Three arms carry a printer's heated bed, and three of your pieces join them into a closed frame. 30 a year.

Datum: machine centre, the piece lying across +y, underside z = 0. The arms are 12 thick. At each end an arm offers a ledge 6 mm high, from x = ±35.2 outward, with M3 holes and captive nuts at (±41, 127), (±46, 116) and (±43, 84). The ledge ends at a wall through (±45, 138), (±53.4, 115), (±49, 107), (±55.4, 97) and (±47.6, 73).

If the lift runs into its stop, 170 N may pass from one arm to the other through a single link; the arms themselves stay level. A 60 °C heater lies 25 mm above. One link in three also holds the heater's cable, by a clip with a 3.9 mm tapping screw at (0, 109). The frame must come apart again for repair.

The link is 12 mm thick like the arms, and its ends are halved from below to lie on their ledges, so the frame stays flat. Three M3 screws hold each end. The ends follow the ledges' zigzag walls with 0.3 to 0.9 mm of play, which roughly places the joint before it is screwed.

With both arms held level, the bending is nil in the middle and grows outward. Where the half thickness begins, 35 mm out, it is 170 x 35 = 6 N m. There the link is some 52 mm wide and 6 thick, which gives 19 MPa; through the screw holes, 43 mm out, it may reach 24. In the middle it can narrow to 26 mm.

I choose PETG for the heater's warmth. It is printed top down, so the halved ends need no support and bending runs along the layers. A 3 mm hole takes the cable clip's screw; all three links have it, so they are alike.

The model, in build123d:

```python
"""Bed link."""

from functools import cache
from build123d import *

M3_HOLE = 3.4
ARM_T = 12
LAP_START, LAP_SCREWS = 35, [(41, 127), (46, 116), (43, 84)]  # across, and out from the centre
LINK_CLIP = (0, 109)
UP = (Align.CENTER, Align.CENTER, Align.MIN)
CUT = Mode.SUBTRACT
LAP_HOLES = [(s * u, v) for s in (-1, 1) for u, v in LAP_SCREWS]


def link_plan():
    """A bed link, lying across +y."""
    half = [(38, 134), (46, 134), (53, 115), (48, 107), (55, 97), (48, 76), (36, 77), (32, 88)]
    with BuildSketch() as plan:
        with BuildLine():
            left = [(-u, v) for u, v in half]
            Polyline(*half[::-1])
            ThreePointArc(half[0], (0, 119), left[0])
            Polyline(*left)
            ThreePointArc(left[-1], (0, 93), half[-1])
        make_face()
        fillet(plan.vertices(), 3)
    return plan.sketch


@cache
def make_bed_link():
    with BuildPart() as link:
        extrude(link_plan(), amount=ARM_T, dir=(0, 0, 1))
        with Locations((LAP_START + 20, 105), (-LAP_START - 20, 105)):
            Box(40, 80, ARM_T / 2, align=UP, mode=CUT)  # half laps
        with Locations(*LAP_HOLES):
            Hole(M3_HOLE / 2)
        with Locations((*LINK_CLIP, ARM_T)):
            Hole(1.5)  # for the bed cable's clip
    return link.part


result = make_bed_link()
```
